An M12 steel rod passes through each yoke of a transformer core to draw two steel clamps together. If it touched the iron or the clamps it could close a turn round part of the flux, at up to 4.5 V, and a heavy current would flow. We need something round the rod that prevents this.

The hole through yoke, liners and clamps is 16.5 mm in diameter; in the upper clamps it is a slot of that width. The clamps' outer faces are 154 apart. On each face lies an insulating washer, 4 thick with a 16.5 bore, and then the rod's steel washer and nut. The clamps may close by up to 4 as they are tightened, and all of the rod's pull must go into the yoke.

The part is pushed in from one end before the core is dipped in varnish and baked. There are two in each transformer, so 600 a year.

A plain tube does this: 12.4 mm bore, 16 mm outside and 158 mm long. It slides over the rod with 0.4 mm of play and into the hole with 0.5 mm. The wall is 1.8 mm, far more than 4.5 V asks for, and stiff enough to push through the stack.

The length matters most. The steel washers are 154 + 2 × 4 = 162 mm apart, so the tube is 4 mm shorter. It still reaches 2 mm into each insulating washer, and the rod is covered right through both clamps. When the clamps close by 4 mm, the ends slide further into the washers and the tube only just fills the space. Any longer, and it would prop the clamps apart and take the pull meant for the yoke.

Filament-wound glass-fibre tube insulates and doesn't melt when the varnish is baked. It comes in stock sizes and only has to be sawn to length.

CAD program (OpenSCAD, mm):

```openscad
// Rod sleeve. Keeps the rod through a yoke from closing a turn; its ends slide in the insulating washers.

$fn = 96;

STACK = 140;
CLAMP_T = 5;
LINER = 2;
CLAMP_Y = STACK / 2 + LINER;
GRIP = 2 * (CLAMP_Y + CLAMP_T);
TAKE_UP = 4;
ISOLATOR = [16.5, 30, 4];
SLEEVE = [12.4, 16, GRIP + 2 * ISOLATOR[2] - TAKE_UP];
eps = 0.01;

module make_ring(bore, outside, height) {
    difference() {
        cylinder(d = outside, h = height);
        translate([0, 0, -eps])
            cylinder(d = bore, h = height + 2 * eps);
    }
}

make_ring(SLEEVE[0], SLEEVE[1], SLEEVE[2]);
```
